Each crank of a reducer runs in two tapered roller bearings that push their outer rings apart. Behind each outer ring is a circlip, and this part fills the space between.

- The bore that holds it is 41.98 mm.
- The outer ring's back face is flat from 32.8 to 41 mm diameter.
- The bearing's inner ring, 26 mm across there, turns inside and must not touch.
- The space varies with the parts from 0.4 to 1.1 mm. It must be filled to 0.01 mm, since it decides the height of the crank at one end and the bearing preload at the other.
- Thrust is about 1.5 kN at rated load and 7.5 kN momentarily.
- It is dropped in by hand and stays still in service.
- 60,000 a year.

Choosing a shim must be quick at assembly, so they are made in graded thicknesses from 0.4 to 1.1 mm in steps of 0.01, with 0.8 as the drawn size. Blanking from hard spring steel strip gives a ring that keeps its thickness under load, and grinding sets the grade.

The outside is 41.8 mm: 0.09 clear all round, enough to drop in by hand yet close enough to stay central. The bore of 35 keeps 4.5 mm from the turning inner ring and still leaves a 3 mm band on the flat of the outer ring. Over that band the momentary 7.5 kN comes to about 21 MPa, far below what the strip can bear. There is no front or back, so the shim can't go in wrongly.

CAD program (OpenSCAD, mm):

```openscad
// Crank shim.

$fn = 96;

bore = 35;
d = 41.8;
thickness = 0.8;

eps = 0.01;

difference() {
    cylinder(d = d, h = thickness);
    translate([0, 0, -eps])
        cylinder(d = bore, h = thickness + 2 * eps);
}
```
